- Turns a servo's rotation into the travel of one gripper jaw: 84 mm a turn.
- Datum: the servo horn's face, z 0, on its axis; mm.
- Horn: 20.5 across, eight M2 threads 4 deep on a 16 circle, centre boss 8 across and 2 high.
- Belt: 3 pitch, round teeth 1.15 high, 10 wide, running from z 6.5 to 16.5. It goes on slack, over the pulley's outer end.
- Pull: 22 N continuous, 45 N at peak, at up to 61 rpm.
- Room: 29 across, from z 0 to 24.
- Needed: 40 a year, for use indoors.

A travel of 84 mm at 3 mm pitch means 28 grooves, on a pitch radius of 13.4 mm. At 45 N the torque is 0.6 N m. Four M2 screws on the 16 mm circle share it at 0.6 / (4 × 0.008) = 19 N each, so PETG printed solid will do. It stands on the horn face while printing, which keeps the teeth upright.

The screws have play in their holes, so a bore of 8.1 mm, drilled after printing, centres the pulley on the horn's boss. The screw heads sit deep in the body on a floor 4.5 mm thick, so M2x8 screws leave 3.5 mm of thread in the horn. Their holes lie under teeth and keep about 1.6 mm of wall to the nearest groove.

Both flanges are 27.5 mm across. They rise 0.8 mm above the teeth but stay below the belt's back, so that a slack belt slips over. Chamfers on their inner rims guide it in.

The model, in CadQuery:

```python
"""Drive pulley. z = 0 lies on the horn: four M2 on its 16 circle, and a pilot for its boss."""

import math
import cadquery as cq

LEAD_IN = 0.5
CLEAR = {2: 2.4, 2.5: 2.9, 3: 3.4, 6: 6.6}
HORN_PCD = 16
BELT_PITCH = 3
BELT_LAND = 0.38
TEETH, GROOVE_D, GROOVE_SUNK = 28, 2, 0.25
PITCH_R = TEETH * BELT_PITCH / (2 * math.pi)
FLANGE_D, FLANGE_T = 27.5, 2
PULLEY_L, PULLEY_BORE, PULLEY_SINK_D, PULLEY_FLOOR = 20, 8.1, 4.6, 4.5
PILOT_LEAD_IN = 0.75  # onto the horn's boss
HOLE_TURN = 180 / TEETH  # the horn screws lie under teeth


def toothed_wheel(length):
    """A pulley's body with both flanges, standing on z = 0."""
    tips = PITCH_R - BELT_LAND
    grooves = (
        cq.Workplane("XY")
        .polarArray(tips - GROOVE_SUNK + GROOVE_D / 2, 0, 360, TEETH)
        .slot2D(2 * GROOVE_D, GROOVE_D)
        .extrude(length)
    )
    flange = (
        cq.Workplane("XY")
        .circle(FLANGE_D / 2)
        .extrude(FLANGE_T)
        .faces(">Z")
        .edges()
        .chamfer(LEAD_IN)  # guides the belt in
    )
    return (
        cq.Workplane("XY")
        .circle(tips)
        .extrude(length)
        .cut(grooves)
        .union(flange)
        .union(flange.mirror("XY").translate((0, 0, length)))
    )


pulley = (
    toothed_wheel(PULLEY_L)
    .faces(">Z")
    .workplane(origin=(0, 0, PULLEY_L))
    .hole(PULLEY_BORE)
    .faces("<Z")
    .edges(cq.selectors.RadiusNthSelector(0))
    .chamfer(PILOT_LEAD_IN)
    .faces(">Z")
    .workplane(origin=(0, 0, PULLEY_L))
    .polarArray(HORN_PCD / 2, HOLE_TURN, 360, 4)
    .cboreHole(CLEAR[2], PULLEY_SINK_D, PULLEY_L - PULLEY_FLOOR)
)

result = pulley
```
